- Standing half-axle and planet carrier inside an AGV drive wheel, brake side. Datum: tread middle, outward positive.
- Wheel bearing 100 × 125 × 13 mm from 11 mm; oil seal 105 × 125 × 10 mm from 24.5 mm.
- Three planets, 47.5 mm over tips, between −10.2 and 10.2 mm. Their 16 mm pins, 50 mm long, stand 33.75 mm from the axle. The sun is 25 mm across; a thrust washer, 26 mm across and 1 mm thick, let in flush at 10.2 mm, takes its end.
- Opposite support: face at −10.2 mm, three M8 screws on 70 mm, midway between planets.
- Swing arm: seat at 45 mm, pocket 136 mm, bore 106 mm, six M6 on 120 mm and a 6 mm dowel.
- Brake: seat at 77 mm, three M5 on 90 mm.
- 12 mm shaft, 3,000 rpm: bearing 28 × 8 mm from 62 mm, with a 22 × 7 mm seal inside it.
- Peaks: 10.7 kN at the wheel bearing, 3.6 kN per planet pin, shared with the support.

The wheel load, the planets' reaction and the brake all end in the arm, so one piece of C45 joins them without extra joints. It is turned from both ends, and the planets' pockets are milled.

Between the planets three posts remain, part of the same metal. They reach to −10.2 mm and take the support's M8 screws in threads 19 mm deep. Pockets of 51 mm leave 1.75 mm round each planet. The pins are pressed 14.8 mm deep into reamed holes.

The bearing's inner ring stands still under the load, so its journal is ground to 99.98 mm and the ring slides on by hand. The seal runs on a ground 105 mm land.

A flange of 135.9 mm, 9 mm thick, fits the arm's pocket. The 105.9 mm boss passes through the arm to the brake. It houses the fast shaft's bearing, held by a circlip, with the oil seal behind it. Nickel plating protects the open end.

The model, in FreeCAD:

```python
"""Carrier. The brake-side support, which is also the second stage's standing carrier; +z points to the brake."""

import math
import FreeCAD as App
import Part
from FreeCAD import Vector

EDGE, LEAD = 0.5, 1  # broken edge, lead-in chamfer
PRESS_FIT = 0.02
SPIGOT_FIT = 0.1
BEARING_FIT = {12: 0.01, 30: 0.015, 42: -0.01, 100: -0.02, 125: 0.02}  # the ring that turns under the load is tight (k5, m5, N7), the other slides (g6, H6)
PITCH = {4: 0.7, 5: 0.8, 6: 1, 8: 1.25, 10: 1.5}
TAP_DRILL = {4: 3.3, 5: 4.2, 6: 5, 8: 6.8}
DRILL_POINT = 140
DOWEL_D = 6
DOWEL_TIGHT = DOWEL_D - PRESS_FIT
ARM_BORE = 106
ARM_PCD = 120
ARM_BOLTS = 6
ARM_M = 6
ARM_POCKET = 136  # centres each arm on its flange
END_PLAY = 0.2  # of both wheel bearings together, half of it at each one's shoulder
WHEEL_BEARING, WHEEL_BEARING_Z = (100, 125, 13), 11  # 61820
WHEEL_SEAL = (105, 125, 10)
FLANGE_D, FLANGE_IN, FLANGE_OUT = ARM_POCKET - SPIGOT_FIT, 36, 45
BRAKE_SEAT = 77
SLOW_MODULE = 1.25
SLOW_SUN = 18
SLOW_PLANET = 36
PLANETS = 3
SLOW_ORBIT = SLOW_MODULE * (SLOW_SUN + SLOW_PLANET) / 2
THRUST_T = 1
CAGE_HALF = 10.2
SLOW_NEEDLE, SLOW_PIN_L = (16, 22, 16, 2), 50  # HK1616
POST_OD = 96
POST_ID = 36
POST_GAP = 51
POST_R = 2
POST_PCD = 70
POST_M = 8
SUN_RECESS = 26.2
SHAFT_BEARING, SHAFT_SEAL = (12, 28, 8), (12, 22, 7)  # 6001-2RS
BRAKE_BEARING_Z, SHAFT_THROAT, BEARING_THROAT = 62, 14, 24
BORE_CLIP = (29.4, 1.2, 1.3)  # DIN 472 28: groove, ring, slot
BRAKE_PCD = 90
BRAKE_M = 5
BRAKE_TURN = 38


def polar(radius, angle):
    return radius * math.cos(math.radians(angle)), radius * math.sin(math.radians(angle))


def ring_of(pcd, count, start=0):
    return [polar(pcd / 2, start + 360 * k / count) for k in range(count)]


ARM_HOLES, ARM_DOWEL = ring_of(ARM_PCD, ARM_BOLTS, 30), (ARM_PCD / 2, 0)
SLOW_PINS = ring_of(2 * SLOW_ORBIT, PLANETS)
POST_HOLES = ring_of(POST_PCD, PLANETS, 180 / PLANETS)
BRAKE_HOLES = ring_of(BRAKE_PCD, 3, BRAKE_TURN)
POST_THREAD = 19
BRAKE_THREAD = 12


def chamfered(corners):
    """The outline of a half section in the XZ plane, from its corners (diameter, z) or (diameter, z, chamfer)."""
    spots, outline = [Vector(c[0] / 2, 0, c[1]) for c in corners], []
    for k, corner in enumerate(corners):
        beside = (spots[k - 1], spots[(k + 1) % len(spots)])
        outline += [spots[k] + (p - spots[k]).normalize() * corner[2] for p in beside] if len(corner) > 2 else [spots[k]]
    return outline


def turned(corners):
    """The solid of revolution about z of a half section."""
    outline = chamfered(corners)
    section = Part.Face(Part.makePolygon(outline + [outline[0]]))
    return section.revolve(Vector(0, 0, 0), Vector(0, 0, 1), 360)


def drilled_depth(size, thread):
    return thread + 3 * PITCH[size]


def blind_hole(diameter, depth, thread, thread_depth):
    """A drilled hole from z = 0 downward with its point, and its thread at the major diameter."""
    point = diameter / 2 / math.tan(math.radians(DRILL_POINT / 2))
    mouth = [(thread, -thread_depth), (thread, 0)]
    return turned([(0, 0), (0, -depth - point), (diameter, -depth), (diameter, -thread_depth), *mouth])


def tapped_hole(size, thread):
    return blind_hole(TAP_DRILL[size], drilled_depth(size, thread), size, thread)


def reamer_pilot(diameter):
    return round(2 * diameter) / 2 - (0.2 if diameter < 13 else 0.5)


def reamed_hole(diameter, depth):
    return blind_hole(reamer_pilot(diameter), depth + 1, diameter, depth)


def at_height(shape, spots, z, turn=0):
    """Copies of a shape at the spots, turned about x."""
    rotation = App.Rotation(Vector(1, 0, 0), turn)
    return [shape.transformed(App.Placement(Vector(x, y, z), rotation).toMatrix()) for x, y in spots]


JOURNAL, SEAL_LAND = WHEEL_BEARING[0] + BEARING_FIT[WHEEL_BEARING[0]], WHEEL_SEAL[0]
WHEEL_BEARING_OUT = WHEEL_BEARING_Z + WHEEL_BEARING[2] + END_PLAY / 2  # the inner rings float between the journals' shoulders
SUPPORT_OUTSIDE = [(JOURNAL, CAGE_HALF, EDGE), (JOURNAL, WHEEL_BEARING_OUT), (SEAL_LAND, WHEEL_BEARING_OUT, LEAD), (SEAL_LAND, FLANGE_IN), (FLANGE_D, FLANGE_IN, EDGE), (FLANGE_D, FLANGE_OUT, EDGE)]
SHAFT_SEAL_Z = BRAKE_BEARING_Z - 2 - SHAFT_SEAL[2]
BRAKE_CLIP_Z = BRAKE_BEARING_Z + SHAFT_BEARING[2]
CARRIER = [(SHAFT_THROAT, CAGE_HALF), *SUPPORT_OUTSIDE, (ARM_BORE - SPIGOT_FIT, FLANGE_OUT), (ARM_BORE - SPIGOT_FIT, BRAKE_SEAT, LEAD),
           (SHAFT_BEARING[1], BRAKE_SEAT, LEAD), (SHAFT_BEARING[1], BRAKE_BEARING_Z), (BEARING_THROAT, BRAKE_BEARING_Z), (BEARING_THROAT, BRAKE_BEARING_Z - 1), (SHAFT_SEAL[1], BRAKE_BEARING_Z - 1, EDGE),
           (SHAFT_SEAL[1], SHAFT_SEAL_Z), (SHAFT_THROAT, SHAFT_SEAL_Z)]
SLOW_PIN_DEEP = SLOW_PIN_L / 2 - CAGE_HALF


def make_posts():
    """The three posts that pass between the second stage's planets."""
    base, height = Vector(0, 0, -CAGE_HALF), 2 * CAGE_HALF
    ring = Part.makeCylinder(POST_OD / 2, height, base).cut(Part.makeCylinder(POST_ID / 2, height, base))
    gap = Part.makeCylinder(POST_GAP / 2, height, Vector(SLOW_ORBIT, 0, -CAGE_HALF))
    gaps = [gap.rotated(Vector(0, 0, 0), Vector(0, 0, 1), 360 * k / PLANETS) for k in range(PLANETS)]
    posts = []
    for post in ring.cut(gaps).Solids:
        corners = [e for e in post.Edges if e.BoundBox.ZLength > CAGE_HALF]
        posts.append(post.makeFillet(POST_R, corners))
    return posts


groove, _, slot = BORE_CLIP
carrier = turned(CARRIER).fuse(make_posts()).removeSplitter()

cutters = [
    Part.makeCylinder(groove / 2, slot, Vector(0, 0, BRAKE_CLIP_Z)),
    Part.makeCylinder(SUN_RECESS / 2, CAGE_HALF + THRUST_T),
]
cutters += at_height(reamed_hole(SLOW_NEEDLE[0] - PRESS_FIT, SLOW_PIN_DEEP), SLOW_PINS, CAGE_HALF, 180)
cutters += at_height(tapped_hole(POST_M, POST_THREAD), POST_HOLES, -CAGE_HALF, 180)
cutters += at_height(Part.makeCylinder(ARM_M / 2, BRAKE_SEAT), ARM_HOLES, 0)
cutters += at_height(Part.makeCylinder(DOWEL_TIGHT / 2, BRAKE_SEAT), [ARM_DOWEL], 0)
cutters += at_height(tapped_hole(BRAKE_M, BRAKE_THREAD), BRAKE_HOLES, BRAKE_SEAT)

result = carrier.cut(cutters).removeSplitter()
Part.show(result)
```
